Two bought lamps must sit together in one opening at the left rear of a small vehicle's 4 mm plastic skin. Seen from behind, and measured from the vehicle's centre line, the opening is a slot with round ends, 166 x 33 mm, centred 132 mm out; the skin's outside follows a 1,000 mm radius to 155 mm out and then a 213 mm corner. The red lamp, a 120 x 22 mm slot shape, belongs 114 mm out and the amber one, with an 18.8 mm body and a 27 mm lens, 197 mm out, each facing level and, seen from above, square to the skin at its place. Glue holds everything, rain must stay out, and ten left-hand pieces are needed a year.

The opening runs round the corner, so the housing can't be a flat plate. Its outside continues the skin's own curve, and its back follows the same curve 10 mm further in. A shape like that in tens is a job for printed PA12, painted white like the skin.

It measures 165.3 x 32.3 mm, 0.7 mm under the opening, for paint, glue and scatter. The red lamp's slot is 120.7 x 22.7 mm, which leaves 4.8 mm of wall above and below.

Each lamp's hole is cut level and, seen from above, square to the surface where it sits; the skin's lean of about 2° is not followed. The red one turns outward by 6.5°. The amber one, already on the corner, turns by about 20°, so it can be seen from the side. Its 27 mm lens covers the 19.5 mm hole and leaves 2.6 mm of housing above and below. That hole is 0.7 mm over the lamp's body, the same room as the red lamp has. A 19 mm hole would be only 0.2 mm over it, and a printed hole can come out 0.3 mm small even before paint, so the lamp might not go in without reaming. At 19.5 mm, such a hole still leaves 0.4 mm for paint and glue. Tape holds the lamp in the middle of its hole while the glue sets. The 10 mm depth gives the lamps more glue height than the 4 mm skin alone would.

The model, in CadQuery:

```python
"""Tail lamp housing left."""

import math
import cadquery as cq

FRONT_R, SIDE_R, REAR_R, WIDEST_Y = 1150, 5000, 1000, -95  # crowns of the plan
LOWER_ROWS = [(90, 327, 296, -793, 80, 170), (265, 345, 298, -810, 80, 185), (440, 358, 299, -823, 85, 205), (615, 366, 299, -829, 92, 220)]
BOND = 0.1  # adhesive round a fitting in its opening
FIT_ROOM = 0.7  # by which an opening is larger than its fitting, for paint, adhesive and the scatter of both
SINK = FIT_ROOM / 2 - BOND  # the fitting is bedded on the opening's lower face, so it lies this much under the middle
AMBER_BODY = 18.8  # diameter of the amber lamp behind its lens
TAIL_LAMP_X, TAIL_LAMP_Z, TAIL_LAMP_W, TAIL_LAMP_H = 132, 535, 166, 33
RED_LAMP_X = 114
RED_LAMP = (120, 22)
REAR_AMBER_X = 197


def corner_centre(half, end, crown, radius):
    """Centre of the right-hand corner between the side and the nose (crown > 0) or the tail (crown < 0)."""
    a, b = cq.Vector(0, end - crown), cq.Vector(half - SIDE_R, WIDEST_Y)
    ra, rb, apart = abs(crown) - radius, SIDE_R - radius, (b - a).Length
    along, way = (ra**2 - rb**2 + apart**2) / (2 * apart), (b - a).normalized()
    across = cq.Vector(-way.y, way.x) * math.sqrt(ra**2 - along**2)
    return max((a + way * along + across * k for k in (1, -1)), key=lambda p: p.y * crown)


def plan(row, inset=0):
    """A level section of the body: four crowned sides and four round corners."""
    z, half, nose, tail, front_r, rear_r = row
    flank = cq.Vector(half - SIDE_R, WIDEST_Y)
    points = []
    for end, crown, radius in ((nose, FRONT_R, front_r), (tail, -REAR_R, rear_r)):
        centre = corner_centre(half, end, crown, radius)
        ways = [(centre - cq.Vector(0, end - crown)).normalized(), (centre - flank).normalized()]
        points.append([centre + way * (radius - inset) for way in (ways[0], (ways[0] + ways[1]).normalized(), ways[1])])
    middle = flank + ((points[0][2] + points[1][2]) * 0.5 - flank).normalized() * (SIDE_R - inset)
    right = [*points[0], middle, *points[1][::-1]]
    ring = [*right, cq.Vector(0, tail + inset), *(cq.Vector(-p.x, p.y) for p in right[::-1]), cq.Vector(0, nose - inset), right[0]]
    ring = [p + cq.Vector(0, 0, z) for p in ring]
    return cq.Wire.assembleEdges([cq.Edge.makeThreePointArc(*ring[k:k + 3]) for k in range(0, 16, 2)])


def lower_body(inset=0):
    """All under the shoulder as one solid, or the room inside a wall of that thickness."""
    return cq.Solid.makeLoft([plan(row, inset) for row in LOWER_ROWS])


def tail_spot(body, x):
    """Upright on the tail, at the height of the lamps' housings."""
    z = TAIL_LAMP_Z - SINK
    start, up = cq.Vector(x, -400, z), cq.Vector(0, 0, 1)
    line = cq.Edge.makeLine(start, cq.Vector(x, -1000, z))
    point = min((v.Center() for v in line.intersect(body).Vertices()), key=lambda p: p.y)
    skin = body.facesIntersectedByLine(start, cq.Vector(0, -1, 0), direction="AlongAxis")[0]
    normal = skin.normalAt(point)
    if normal.y > 0:
        normal = normal * -1
    x_dir = up.cross(normal).normalized()
    return cq.Plane(origin=point, xDir=x_dir, normal=x_dir.cross(up))


def make_tail_lamp_housing_right():
    body = lower_body()
    red_opening = (
        cq.Workplane(tail_spot(body, RED_LAMP_X))
        .slot2D(RED_LAMP[0] + FIT_ROOM, RED_LAMP[1] + FIT_ROOM)
        .extrude(30, both=True)
    )
    amber_opening = (
        cq.Workplane(tail_spot(body, REAR_AMBER_X))
        .circle((AMBER_BODY + FIT_ROOM) / 2)
        .extrude(30, both=True)
    )
    return (
        cq.Workplane("XZ", origin=(TAIL_LAMP_X, 0, TAIL_LAMP_Z - SINK))
        .slot2D(TAIL_LAMP_W - FIT_ROOM, TAIL_LAMP_H - FIT_ROOM)
        .extrude(1000)
        .intersect(cq.Workplane(obj=body))
        .cut(cq.Workplane(obj=lower_body(10)))
        .cut(red_opening)
        .cut(amber_opening)
    )


result = make_tail_lamp_housing_right().mirror("YZ")
```
